Inside an oil-filled gearbox, this pinion passes the drive from the reducer's shaft to a worm lying 45 mm beside it, and slows it from 178 to 120 rpm. It meshes with a gear of 52 teeth: normal module 1, pressure angle 20 degrees, right-hand helix of 14.8 degrees, 10 mm wide. The pinion sits on a 15 mm shaft with a 5 × 5 × 10 mm key, between a 20 mm shoulder and a retaining ring. Its middle lines up with the middle of the gear. The torque is 3.4 N m in continuous running and 6.8 N m at the peak, in both directions. The reducer is pushed into mesh blind, as a finished unit. Yearly need: 200.

The speeds ask for 52 × 120/178 = 35 teeth. With 87 teeth in all, a 14.8 degree helix gives the 45 mm between the axes. The gear is right-handed, so the pinion must be left-handed.

I turn and broach the blank in 16MnCr5, hob the teeth, case-harden them and grind the bore afterwards, since hardening moves it. The pitch diameter is 36.2 mm and the outside 38.2 mm. At the peak the tooth force is 6.8/0.0181 = 375 N.

The teeth are 12 mm wide against the gear's 10. The 0.5 mm chamfers at the ends of the tips leave 11 mm at full depth, so the gear stays in full contact if the two stand up to 0.5 mm out of line, which helps where nobody can see the mesh. Between the corners of the keyway and the tooth roots 6.7 mm of steel remains. Both ends are flat, for the shoulder and the retaining ring.

The model, in CadQuery:

```python
"""Transfer pinion."""

import math
import cadquery as cq

INPUT_X = -5  # the pinion's axis, 45 from the worm's at WORM_X
EDGE = 0.5
KEYS = {10: (3, 3, 8, 1.8, 1.4), 11: (4, 4, 16, 2.5, 1.8), 15: (5, 5, 10, 3, 2.3), 30: (8, 7, 0, 4, 3.3), 48: (10, 8, 32, 5, 3.3)}
PRESSURE_ANGLE = 20
WORM_M = 2.5
WORM_D = 25
WHEEL_Z = 30
WORM_X = -(WORM_D + WORM_M * WHEEL_Z) / 2
PINION_Z, TRANSFER_Z, TRANSFER_M, TRANSFER_BACKLASH = 35, 52, 1, 0.08  # the gear is as large as the housing's wall allows
PINION_W = 12
TRANSFER_BORE = 15
BORE_EDGE = 0.3
HELIX = math.degrees(math.acos(TRANSFER_M * (PINION_Z + TRANSFER_Z) / 2 / (INPUT_X - WORM_X)))
PINION_D = TRANSFER_M * PINION_Z / math.cos(math.radians(HELIX))
PINION_LEAD = -math.pi * PINION_D / math.tan(math.radians(HELIX))  # left hand; the gear's thrust then opposes the worm's


def polar(r, angle):
    return cq.Vector(r * math.cos(math.radians(angle)), r * math.sin(math.radians(angle)), 0)


def hub_keyway(d, length):
    """The keyway of a hub on a shaft d."""
    width, *_, depth = KEYS[d]
    return cq.Workplane("XY").box(d / 2 + depth, width, length, centered=(False, True, False))


def flank(module, teeth, thickness, radii, angle=PRESSURE_ANGLE):
    """Radius and half angle of an involute tooth at each of the radii."""
    pitch, involute = module * teeth / 2, lambda a: math.tan(a) - a
    base = pitch * math.cos(math.radians(angle))
    at_base = thickness / (2 * pitch) + involute(math.radians(angle))
    return [(r, math.degrees(at_base - involute(math.acos(min(base / r, 1))))) for r in radii]


def toothed(module, teeth, thickness, root, tip, turn=0, z=0, angle=PRESSURE_ANGLE):
    """The outline of an involute wheel with a tooth at the angle turn."""
    start = max(root, module * teeth / 2 * math.cos(math.radians(angle)))
    foot, *curve = flank(module, teeth, thickness, (root, start, 0.55 * start + 0.45 * tip, tip), angle)
    edges, step = [], 360 / teeth
    for k in range(teeth):
        at = turn + k * step
        rising, falling = ([polar(r, at + side * half) for r, half in curve] for side in (-1, 1))
        edges += [
            cq.Edge.makeThreePointArc(*rising),
            cq.Edge.makeThreePointArc(rising[-1], polar(tip, at), falling[-1]),
            cq.Edge.makeThreePointArc(*falling[::-1]),
        ]
        feet = polar(root, at + foot[1]), polar(root, at + step / 2), polar(root, at + step - foot[1])
        if start > root:
            edges += [cq.Edge.makeLine(falling[0], feet[0]), cq.Edge.makeLine(feet[2], polar(start, at + step - foot[1]))]
        edges.append(cq.Edge.makeThreePointArc(*feet))
    return cq.Wire.assembleEdges(edges).moved(cq.Location(cq.Vector(0, 0, z)))


def gear_teeth(module, teeth, backlash, turn=0, z=0, helix=0):
    """Teeth 2.25 modules deep, cut square to the axis; they reach a little past the turned blank, which gives the tips."""
    stretch = 1 / math.cos(math.radians(helix))
    pitch, angle = stretch * module * teeth / 2, math.degrees(math.atan(stretch * math.tan(math.radians(PRESSURE_ANGLE))))
    return toothed(stretch * module, teeth, stretch * (math.pi * module / 2 - backlash), pitch - 1.25 * module, pitch + 1.1 * module, turn, z, angle)


tip, bore = PINION_D / 2 + TRANSFER_M, TRANSFER_BORE / 2
blank = (
    cq.Workplane("XZ")
    .polyline([
        (bore + BORE_EDGE, 0),
        (tip - EDGE, 0),
        (tip, EDGE),
        (tip, PINION_W - EDGE),
        (tip - EDGE, PINION_W),
        (bore + BORE_EDGE, PINION_W),
        (bore, PINION_W - BORE_EDGE),
        (bore, BORE_EDGE),
    ])
    .close()
    .revolve(360, (0, 0, 0), (0, 1, 0))
)

middle = PINION_W / 2
sections = [
    gear_teeth(TRANSFER_M, PINION_Z, TRANSFER_BACKLASH, 360 * (z - middle) / PINION_LEAD, z, HELIX)
    for z in (0, middle, PINION_W)
]

result = (
    cq.Workplane(obj=cq.Solid.makeLoft(sections))
    .intersect(blank)
    .cut(hub_keyway(TRANSFER_BORE, PINION_W))
)
```
